Two of these run sideways under a drone's liquid tank and carry its tray.

Positions are from the machine's centre line and the ground:
- The part lies level, with its axis 33 mm up, in clamp sleeves of 16.4 mm bore and 36 mm length at x = ±115. A horizontal M4 bolt crosses each sleeve at its middle.
- The tray rests on top and is riveted down at x = ±91 with 3.2 mm rivets.
- Full tank at full thrust: 128 N on the front part and 92 N on the rear one, as the tank's middle lies 18.5 mm ahead of the midpoint between them.
- The feet stand at x = ±115. With its spray booms folded up, the machine is tall and narrow; if it rocks sideways, the ends of this part should catch it within 12°. Up to 125 N then comes on one end.
- Wet ground and chemicals.
- 200 a year.

Sawn 16 x 1 drawn tube in 6061 does both jobs with no more work than a cut and eight drilled walls.

Carrying the tank is easy: the front part's 128 N in the middle of the 230 mm between the clamps gives 7.4 N m, or 44 MPa.

The rocking sets the length. At 500 mm the ends stand 135 mm outside the feet with 25 mm under them, so they touch at 10.5°. An end load of 125 N acts 117 mm outside its sleeve and gives 88 MPa, against a yield of about 275 MPa.

The bolt holes are 4.5 mm and horizontal; the rivet holes are 3.3 mm and vertical. All are drilled in one jig, which keeps the two directions square. Black anodising follows.

The part in CadQuery (millimetres):

```python
"""Cross tube, drawn standing on one end: z = 250 is the machine's centre line, and x is vertical once the tube lies in place."""

import cadquery as cq

CLEAR = {2: 2.4, 3: 3.4, 4: 4.5, 5: 5.5}  # clearance holes, by thread
TUBE_WALL = 1
POST_XY = 115
BASE_D = 16  # skids, cross tubes and side rails
CROSS_L = 500
TRAY_RIVET_X = 91
RIVET_HOLE = 3.3

post_bolts = (
    cq.Workplane("XZ")
    .pushPoints([(0, CROSS_L / 2 + s * POST_XY) for s in (-1, 1)])
    .circle(CLEAR[4] / 2)
    .extrude(BASE_D, both=True)
)
tray_rivets = (
    cq.Workplane("YZ")
    .pushPoints([(0, CROSS_L / 2 + s * TRAY_RIVET_X) for s in (-1, 1)])
    .circle(RIVET_HOLE / 2)
    .extrude(BASE_D, both=True)
)

result = (
    cq.Workplane("XY")
    .circle(BASE_D / 2)
    .circle(BASE_D / 2 - TUBE_WALL)
    .extrude(CROSS_L)
    .cut(post_bolts)
    .cut(tray_rivets)
)
```
